At a robot's corner an open band is left between the shell and the rubber bumper. Design the strip that closes it.

Datum: floor, mid-plane and drive axle, y backward. The shell's edge is at z 73.3 and the bumper's top at z 53.5. Your outer face continues the shell's. Round the corner its radius is 133.4 mm at z 54, about x 263, y -362, and it leans inward 2 degrees going up. It runs from a front panel's opening at x 308 round to y -253. From y -300 backward the shell's side swells evenly toward the wheel, and at y -253 it stands 1.2 mm further out. From y -285 backward a side skirt lies under the strip, with its top at z 57.

The frame offers two M5 bosses, level at z 54, at x 331, y -450 and at x 374, y -362. The corner gets knocked, and the strip is changed on its own. Quantity: 3,000 a year.

This strip will be hit and replaced, so it should be cheap and simple to screw on. Its two screws go in from above and the shell covers them. The collars round both wheels lap over the shell in turn, so both top covers, both collars and the shell come off before a strip is changed. I mould it in ABS, with the mould opening upward.

It stands from z 54 to 73, which leaves small gaps to bumper and shell. The outside follows the shell's lean. It also follows the shell's swell toward the wheel, evenly from nothing at y -300 to 1.2 mm at y -253, because a straight side would end 1.2 mm behind the shell's face there. The inside swells by as much, but only from y -285, behind the foot, so that the foot's root runs straight. The wall is up to 0.4 mm thicker there. The inside leans about 1 degree the other way, so the wall tapers from 3.3 mm at the bottom to 2.3 mm at the top and comes off the core.

A flat foot, 3 mm thick, turns inward along the lower edge and rests on both bosses. It widens to a round pad at each screw, with a 5.5 mm hole. A radius of 1.5 mm joins foot and wall, because a knock would start a crack in a sharp corner there. The corners where each pad leaves the foot's inner edge have a 1.5 mm radius too. Sharp, they would leave a neck only 13 mm wide for a crack to start at; the radius makes it about 16 mm.

Past y -286 the lower edge steps up to z 57.6, so the strip passes over the skirt. The foot ends before that step.

CAD program (FreeCAD, mm):

```python
"""Left trim."""

import FreeCAD as App
import Part
from FreeCAD import Vector
from math import cos, hypot, radians, sin, sqrt, tan

SIDES = (1, -1)
BODY_PLAN = (393, 557, 696, 130)  # at the shoulder
PAD_Z = 54  # the frames' machined level
SHELL_DRAFT = 2
SHELL_FOOT_Z = 57
TRIM_TOP_Z = 73
SHOULDER_Z = 152
TRIM_END_Y = 253
OPENING_X = 308
WALL = 3
INSIDE_R = WALL / 2  # where two walls of a moulding meet
SKIRT_END_Y = 285
SWELL_Y, SWELL = 300, 1.2  # the shell's side swells toward the wheel from there, and by so much at the trim's end


def slope(angle):
    return tan(radians(angle))


def polar(radius, angle, centre=(0, 0)):
    return centre[0] + radius * cos(radians(angle)), centre[1] + radius * sin(radians(angle))


def corner_centre(sizes):
    half, apex, bow, corner = sizes
    return half - corner, apex - bow + sqrt((bow - corner) ** 2 - (half - corner) ** 2)


def plan(sizes, grow, z):
    """Straight sides, bowed ends and round corners."""
    half, apex, bow, corner = (size + grow for size in sizes)
    x, y = corner_centre(sizes)
    tx, ty = x * bow / (bow - corner), apex - bow + (y - apex + bow) * bow / (bow - corner)
    # the middle of the corner's arc
    ux, uy = corner + tx - x, ty - y
    mx, my = x + corner * ux / hypot(ux, uy), y + corner * uy / hypot(ux, uy)
    edges = []
    for s in SIDES:
        a, b = Vector(s * half, -s * y, z), Vector(s * half, s * y, z)
        c, d = Vector(s * tx, s * ty, z), Vector(-s * tx, s * ty, z)
        e = Vector(-s * half, s * y, z)
        edges += [
            Part.LineSegment(a, b).toShape(),
            Part.Arc(b, Vector(s * mx, s * my, z), c).toShape(),
            Part.Arc(c, Vector(0, s * apex, z), d).toShape(),
            Part.Arc(d, Vector(-s * mx, s * my, z), e).toShape(),
        ]
    return Part.Wire(edges)


def prism(points, direction):
    points = [Vector(*point) for point in points]
    return Part.Face(Part.makePolygon(points + points[:1])).extrude(Vector(*direction))


def block(x0, x1, y0, y1, z0, z1):
    return Part.makeBox(x1 - x0, y1 - y0, z1 - z0, Vector(x0, y0, z0))


def lean(z):
    """How far the shell's wall stands outside the body's plan at that height."""
    return (SHOULDER_Z - z) * slope(SHELL_DRAFT)


def skin(grow, z0, z1):
    return Part.makeLoft([plan(BODY_PLAN, lean(z) + grow, z) for z in (z0, z1)], True, True)


def swell(x, start, z):
    """A wedge along the side at x. It comes out of that side at y = -start and stands SWELL outside it at the trim's end."""
    run = start - TRIM_END_Y
    points = [
        Vector(x - 20, -start - run, z),
        Vector(x - SWELL, -start - run, z),
        Vector(x + 2 * SWELL, 2 * run - start, z),
        Vector(x - 20, 2 * run - start, z),
    ]
    return Part.makePolygon(points + points[:1])


def swollen(start, *levels):
    """The body's plan through (height, growth) levels; its side swells toward the wheel from y = -start."""
    body = Part.makeLoft([plan(BODY_PLAN, grow, z) for z, grow in levels], True, True)
    wedge = Part.makeLoft([swell(BODY_PLAN[0] + grow, start, z) for z, grow in levels], True, True)
    return body.fuse(wedge).removeSplitter()


SCREW_GROW = -19
BODY_CORNER = (corner_centre(BODY_PLAN)[0], -corner_centre(BODY_PLAN)[1])
TRIM_SCREWS = [polar(BODY_PLAN[3] + SCREW_GROW, angle, BODY_CORNER) for angle in (-52, 0)]
M5_CLEAR = 5.5


def trim_ends():
    """The stretch of the corner that a trim covers."""
    z0, z1 = PAD_Z - 1, TRIM_TOP_Z + 1
    x, y = OPENING_X + 1.5, -TRIM_END_Y
    draft = (z1 - z0) * slope(1)
    along = prism([(x, -520, z0), (450, -520, z0), (450, -520, z1), (x + draft, -520, z1)], (0, 300, 0))
    across = prism([(300, -520, z0), (300, y, z0), (300, y - draft, z1), (300, -520, z1)], (150, 0, 0))
    return along.common(across)


def make_foot():
    foot = skin(-1, PAD_Z, PAD_Z + WALL)
    foot = foot.cut(skin(-16, PAD_Z - 1, PAD_Z + WALL + 1))
    foot = foot.common(block(OPENING_X + 14, 450, -520, -SKIRT_END_Y - 4, 0, 100))
    # turned so that the seam of its face lies in the foot
    pad = Part.makeCone(9.1, 9, WALL, Vector(0, 0, PAD_Z)).rotated(Vector(0, 0, 0), Vector(0, 0, 1), -30)
    foot = foot.fuse([pad.translated(Vector(x, y, 0)) for x, y in TRIM_SCREWS]).removeSplitter()
    # where the pads leave the foot's inner edge
    corners = [
        e for e in foot.Edges
        if e.BoundBox.ZLength > WALL - 0.1
        and any(hypot(e.CenterOfMass.x - x, e.CenterOfMass.y - y) < 10 for x, y in TRIM_SCREWS)
    ]
    foot = foot.makeFillet(INSIDE_R, corners)
    hole = Part.makeCone(M5_CLEAR / 2, M5_CLEAR / 2 + 0.1, WALL + 2, Vector(0, 0, PAD_Z - 1))
    for x, y in TRIM_SCREWS:
        foot = foot.cut(hole.translated(Vector(x, y, 0)))
    return foot


def make_left_trim():
    trim = swollen(SWELL_Y, *[(z, lean(z)) for z in (PAD_Z, TRIM_TOP_Z)])
    # the inside swells only behind the foot, whose root runs straight
    trim = trim.cut(swollen(SKIRT_END_Y, (PAD_Z - 1, lean(PAD_Z) - WALL - 0.3), (TRIM_TOP_Z + 1, lean(PAD_Z) - WALL + 0.05)))
    trim = trim.common(trim_ends())
    trim = trim.cut(prism([
        (350, -SKIRT_END_Y - 1, PAD_Z - 1),
        (350, 0, PAD_Z - 1),
        (350, 0, SHELL_FOOT_Z + 0.6),
        (350, -SKIRT_END_Y - 0.8, SHELL_FOOT_Z + 0.6),
    ], (100, 0, 0)))
    trim = trim.fuse(make_foot()).removeSplitter()
    # the foot's root, along the inside of the wall
    root = [
        e for e in trim.Edges
        if abs(e.BoundBox.ZMin - PAD_Z - WALL) < 0.01 and abs(e.BoundBox.ZMax - PAD_Z - WALL) < 0.01
        and all(v.X > BODY_PLAN[0] - WALL or v.Y < -470 for v in e.Vertexes)
    ]
    return trim.makeFillet(INSIDE_R, root)


result = make_left_trim()
Part.show(result)
```
